Where a 6 mm round cable with a rubber jacket leaves a motor's cover, something has to seal it and hold it against a light pull.

Datum: the cover's flat seat, z = 0, on the cable's axis. The cable passes a 6.2 mm hole in that seat. A screwed clamp closes down on the seat from above. Its socket narrows from 9.3 mm at z 0 to 8.2 mm at z 4, where a shoulder leaves another 6.2 mm hole for the cable. The piece is threaded over the cable before the clamp goes on, and tightening the clamp must do the sealing.

Expect dust and water jets to IP55, traces of grease and 0 to 40 °C outside. One for each motor, 20,000 a year.

A cone of NBR does both jobs, and NBR stands the grease. It is 9 mm across at the seat and 7.8 mm at the top, so it drops into the socket with 0.1 to 0.2 mm to spare all round.

It is 4.6 mm high in a room of 4 mm. The clamp shortens it by 13 %, and the rubber can only go sideways, onto the cable and the socket's wall. The bore is 5.7 mm, so it already grips the 6 mm jacket before the clamp is tight.

The bush holds about 138 mm³ of rubber, and the room round the cable about 128 mm³. The surplus presses into the jacket, which is what resists a pull; how much pull it takes is to be tested.

It is pressed in a mould that parts at the wide end, so the taper releases it and no flash line crosses the sealing cone.

CAD program (OpenSCAD, mm):

```openscad
// Cable bush.

$fn = 96;

BUSH_D = 9;
BUSH_TOP_D = 7.8;
BUSH_BORE = 5.7;
BUSH_H = 4.6;

eps = 0.01;

difference() {
    cylinder(h = BUSH_H, d1 = BUSH_D, d2 = BUSH_TOP_D);
    translate([0, 0, -eps])
        cylinder(h = BUSH_H + 2 * eps, d = BUSH_BORE);
}
```
